A spring drum pulls on a robot's shoulder to carry part of the arm's weight. The drum swings on two fixed pins, and this part connects it to them. Datum: the point where the drum's axis crosses the pins' axis.

- Drum: steel tube, 270 outside. It passes right through and runs on both ways.
- The pins, 35 in diameter, stand on two ears whose inner faces are 324 apart. Each reaches in to 142 from the drum's axis.
- They turn in bronze bushes, 39 outside and 20 long.
- Four M16 tie rods run along the drum on a 296 circle, at 45° to the pins.
- Pull along the drum: up to 33 kN, shared by both pins.
- Swing: 30° in all, at every arm movement.
- The ears may skew slightly, so leave some side float.
- 50 needed a year.

The pull should go from pin to drum by the shortest way. A thick plate round the drum does that: each bush sits right beside the tube, its middle only 15.5 from the drum's wall, so there is little bending.

The plate is 321 across the pins, which leaves 1.5 of float at each ear. It is 60 thick, so the 39 bush holes keep 10.5 of metal on both sides. Each pin carries 16.5 kN over 35 × 18.5 mm in its bush, or 25 MPa.

The drum's bore is 270.1, a close fit for welding all round, so the material is plain S235. Across the other way the plate is 298 wide, which leaves 14 beside the drum. The corners are cut off by 68, with 14 still outside the four 17.5 holes for the tie rods.

Plate of 60 mm is flame-cut to outline. The two faces at the ears, the drum's bore and the bush seats are then machined: a flame-cut edge this thick can stray by a millimetre or more, which would eat up the float.

The part in FreeCAD (millimetres):

```python
"""Balancer yoke."""

import FreeCAD as App
import Part
from FreeCAD import Vector
import math

CLEAR = {3: 3.4, 4: 4.5, 5: 5.5, 6: 6.6, 8: 9, 10: 11, 12: 13.5, 16: 17.5, 20: 22, 24: 25}
LEAD_IN = 0.8


def polar(r, degrees):
    return r * math.cos(math.radians(degrees)), r * math.sin(math.radians(degrees))


def ring(z, circle, count, start=0):
    return [Vector(*polar(circle / 2, start + k * 360 / count), z) for k in range(count)]


def passing(spots, thread, wall):
    """Clearance holes through a wall."""
    return [Part.makeCylinder(CLEAR[thread] / 2, wall + 2, spot + Vector(0, 0, 1), Vector(0, 0, -1)) for spot in spots]


def bored(spot, inward, d, depth):
    """A seat with a lead-in."""
    lead_in = Part.makeCone(d / 2 + LEAD_IN, d / 2, LEAD_IN, spot, inward)
    bore = Part.makeCylinder(d / 2, depth - LEAD_IN, spot + inward * LEAD_IN, inward)
    return bore.fuse(lead_in)


def corners(points):
    """An outline in which a point's third number is the chamfer at that corner."""
    out = []
    for before, point, after in zip([points[-1], *points[:-1]], points, [*points[1:], points[0]]):
        for other in (before, after):
            share = point[2] / math.dist(point[:2], other[:2])
            out.append((point[0] + (other[0] - point[0]) * share, point[1] + (other[1] - point[1]) * share))
    return out


EAR_GAP = 324
DRUM_D = 270
YOKE_SIZE, YOKE_WIDTH, YOKE_THICK, YOKE_CORNER = EAR_GAP - 3, 298, 60, 68
YOKE_BUSH = (35, 39, 20)
TIE_CIRCLE = 296
YOKE_TIES = passing(ring(YOKE_THICK / 2, TIE_CIRCLE, 4, 45), 16, YOKE_THICK)
YOKE_HOLES = [bored(Vector(0, side * YOKE_SIZE / 2, 0), Vector(0, -side, 0), YOKE_BUSH[1], YOKE_BUSH[2] + 1) for side in (1, -1)]

points = corners([(sx * YOKE_WIDTH / 2, sy * YOKE_SIZE / 2, YOKE_CORNER) for sx, sy in ((-1, -1), (1, -1), (1, 1), (-1, 1))])
profile = [Vector(x, y, -YOKE_THICK / 2) for x, y in points]
yoke = Part.Face(Part.makePolygon(profile + profile[:1])).extrude(Vector(0, 0, YOKE_THICK))
yoke = yoke.cut(Part.makeCylinder(DRUM_D / 2 + 0.05, YOKE_THICK + 2, Vector(0, 0, -YOKE_THICK / 2 - 1)))
for hole in YOKE_TIES + YOKE_HOLES:
    yoke = yoke.cut(hole)

result = yoke.removeSplitter()
Part.show(result)
```
